People hit emergency stops hard. Ours sits in the 3 mm plastic wall of a robot's hood, which would bow under the blow and could crack round the hole. Back the wall up so that it takes 250 N on the button.

The wall is flat inside for 320 mm across and 80 mm in height around the button. The stop button has a 22 mm barrel; a second button of the same size sits 80 mm to one side, on the same level. Both clamp through wall and backing together, 7 mm at most. Behind each is a contact block, 40 mm across by 32 mm high, fitted from inside. The hood is lifted off by hand, so keep weight down. 200 a year.

A channel glued to the wall is far stiffer than thicker plastic for its weight. I fold it from 2 mm aluminium 5052-H32: 300 mm long, 60 mm wide, with both flanges standing 20 mm inward. Between the flanges are 56 mm, so the 32 mm high contact blocks go in and can be turned by hand.

Both buttons pass through 22.4 mm holes, at the middle and 80 mm along. Wall and base together are 5 mm, within the buttons' clamping range, and their nuts hold the channel's middle to the wall. Its ends are held by the glue alone.

For strength I ignore the wall and support the channel only at its ends. 250 N in the middle gives 250 × 300/4 = 18.8 Nm. At the stop button's hole the remaining section has about 5,490 mm⁴, and the flange edge lies 13.9 mm from its neutral line. The stress is 48 MPa, a quarter of yield.

The glue is the weaker link. A blow pushes the channel inward, away from the wall, so each end pulls at its glue with 125 N, or 2.4 N per mm across the 52 mm flat. I therefore ask for a toughened methacrylate glue that suits the hood's PC-ABS and has at least 5 N/mm in peel on its data sheet, on roughened and degreased faces. This joint is still unproven: press the first hood's button with 250 N, and look for a gap at the channel's ends before the others are glued.

CAD program (FreeCAD, mm):

```python
"""Stiffener. A channel behind the hood's rear wall, which takes a slap on the stop button."""

from math import cos, radians, sin
import FreeCAD as App
import Part
from FreeCAD import Vector

RELEASE_X = 80
PANEL_HOLE = 22.4
STIFFENER_L, STIFFENER_W, STIFFENER_H, STIFFENER_T = 300, 60, 20, 2


def bend(way, r, start, end):
    """The arc of a bend. way: the side it is on, -1 or 1; start, end: its angles, 0 at the sheet and 90 at the leg."""
    points = [
        Vector(x, way * (half + r * sin(radians(a))), 2 * t - r * cos(radians(a)))
        for a in (start, (start + end) / 2, end)
    ]
    return Part.Arc(*points).toShape()


def lines(*points):
    """Straight edges through points (y, z) of the section."""
    return Part.makePolygon([Vector(x, y, z) for y, z in points]).Edges


t = STIFFENER_T
half = STIFFENER_W / 2 - 2 * t
outer = STIFFENER_W / 2
inner = outer - t
x = -STIFFENER_L / 2

# The channel's section, once around from the underside of the sheet
edges = lines((-half, 0), (half, 0))
edges += [bend(1, 2 * t, 0, 90)]
edges += lines((outer, 2 * t), (outer, STIFFENER_H), (inner, STIFFENER_H), (inner, 2 * t))
edges += [bend(1, t, 90, 0)]
edges += lines((half, t), (-half, t))
edges += [bend(-1, t, 0, 90)]
edges += lines((-inner, 2 * t), (-inner, STIFFENER_H), (-outer, STIFFENER_H), (-outer, 2 * t))
edges += [bend(-1, 2 * t, 90, 0)]
channel = Part.Face(Part.Wire(edges)).extrude(Vector(STIFFENER_L, 0, 0))

for hole_x in (0, RELEASE_X):
    channel = channel.cut(Part.makeCylinder(PANEL_HOLE / 2, 3 * t, Vector(hole_x, 0, -t)))

result = channel
Part.show(result)
```
